- Closes the rear of a servo motor over its resolver and lead plugs; comes off for service.
- Datum: the joint face on the rear bell, plus rearward.
- The bell offers a 90 H8 bore with a lead-in, and three M5 threads, 12.5 deep, at radius 50.5 and at 30°, 150° and 270°. M5 × 16 pan-head screws, heads 9.5 across, are stocked.
- The turning shaft ends at −7, on the axis. Leads lie from −8 forward; from −10 forward a phase lead loops out to radius 44.5.
- Coolant spray and dust, IP65; no load but handling.
- Keep within 20 mm behind the joint.
- Yearly need: 1,500.

The seal decides the form: a 7 mm spigot, 89.96 mm across, with a radial groove 1.13 deep and 2.15 wide for a 1.5 mm O-ring. The ring seals on the bore, so three screws are enough and their tightness doesn't set the squeeze.

A solid spigot would touch the shaft's end. It is therefore a ring, open to 41 mm radius, with a 6 mm end wall behind it. The shaft then has 8.9 mm of air. The leads lie clear too, but the outermost loop passes only 3 mm in front of the ring's end: press it forward before the cover goes on, or the ring can pinch it.

I cast it in A356 in a gravity die, then turn the spigot and the joint. The plate is 110 mm across and 7.9 thick. Each screw has a sunk seat 5 mm above the joint, so the M5 × 16 reaches 11 mm into its thread.

An O-ring holds a cover fast, so two notches 1.5 mm deep at the rim of the joint take a blade. They stop 5 mm short of the spigot.

The model, in CadQuery:

```python
"""Rear cover. Z runs rearward from the motor's mounting face, so the joint, the brief's zero, is at Z = 285."""

import math
import cadquery as cq

COVER_JOINT = 285
BODY_LENGTH = 292.9
COVER_BORE = 90
SPIGOT_L = 7
SPIGOT_PLAY = 0.04
SPIGOT_LEAD = (0.5, 1.2)  # radial and axial
GLAND_DEPTH = 1.15
GLAND_W = 2.15
GLAND_FROM = 2
COVER_R = 55
COVER_WALL = 6
COVER_ROOM_R = 41
COVER_SCREW_R = 50.5
COVER_SCREW_START = 30
SEAT_W = 12.4
SEAT_FLOOR = 290
PRY_NOTCH = (10, 1.5)  # width and depth; two in the joint face take a blade
CLEAR = {3: 3.4, 4: 4.5, 5: 5.5, 6: 6.6}


def turned(points):
    """A solid of revolution from (radius, z) corners."""
    return cq.Workplane("XZ").polyline(points).close().revolve(360, (0, 0, 0), (0, 1, 0))


def spigot_line(bore, z, way):
    """The outside of a spigot from its shoulder at z to its end: O-ring groove and lead-in."""
    r = (bore - SPIGOT_PLAY) / 2
    floor = bore / 2 - GLAND_DEPTH
    line = [(r, 0), (r, GLAND_FROM), (floor, GLAND_FROM), (floor, GLAND_FROM + GLAND_W), (r, GLAND_FROM + GLAND_W), (r, SPIGOT_L - SPIGOT_LEAD[1]), (r - SPIGOT_LEAD[0], SPIGOT_L)]
    return [(a, z + way * b) for a, b in line]


def cover_skin():
    """The cover's plate as the die forms it, with its three screw seats."""
    seat = (
        cq.Workplane("XY", origin=(0, 0, SEAT_FLOOR))
        .center(COVER_SCREW_R + 6, 0)
        .slot2D(2 * 6 + SEAT_W - 0.6, SEAT_W - 0.6)
        .extrude(BODY_LENGTH - SEAT_FLOOR + 1, taper=-6)
        .faces("<Z").edges().fillet(0.8)
    )
    skin = turned([(0, COVER_JOINT), (COVER_R, COVER_JOINT), (COVER_R - 0.3, BODY_LENGTH), (0, BODY_LENGTH)])
    for k in range(3):
        skin = skin.cut(seat.rotate((0, 0, 0), (0, 0, 1), COVER_SCREW_START + 120 * k))
    skin = (
        skin.edges()
        .filter(
            lambda e: SEAT_FLOOR + 1 < e.Center().z < BODY_LENGTH - 0.5
            and math.hypot(e.Center().x, e.Center().y) > COVER_R - 0.5
            and e.Length() < 4
        )
        .fillet(1.2)
    )
    return skin.faces(">Z").edges().fillet(0.8)


spigot = turned([(0, COVER_JOINT), *spigot_line(COVER_BORE, COVER_JOINT, -1), (0, COVER_JOINT - SPIGOT_L)])
room = (
    cq.Workplane("XY", origin=(0, 0, COVER_JOINT - SPIGOT_L))
    .circle(COVER_ROOM_R)
    .extrude(BODY_LENGTH - COVER_WALL - (COVER_JOINT - SPIGOT_L))
)
screw_holes = (
    cq.Workplane("XY", origin=(0, 0, SEAT_FLOOR))
    .polarArray(COVER_SCREW_R, COVER_SCREW_START, 360, 3)
    .circle(CLEAR[5] / 2)
    .extrude(-(SEAT_FLOOR - COVER_JOINT + 1))
)
pry_notches = (
    cq.Workplane("XY", origin=(0, 0, COVER_JOINT))
    .polarArray(COVER_R, 0, 360, 2)
    .circle(PRY_NOTCH[0] / 2)
    .extrude(PRY_NOTCH[1])
)

result = cover_skin().union(spigot).cut(room).cut(screw_holes).cut(pry_notches)
```
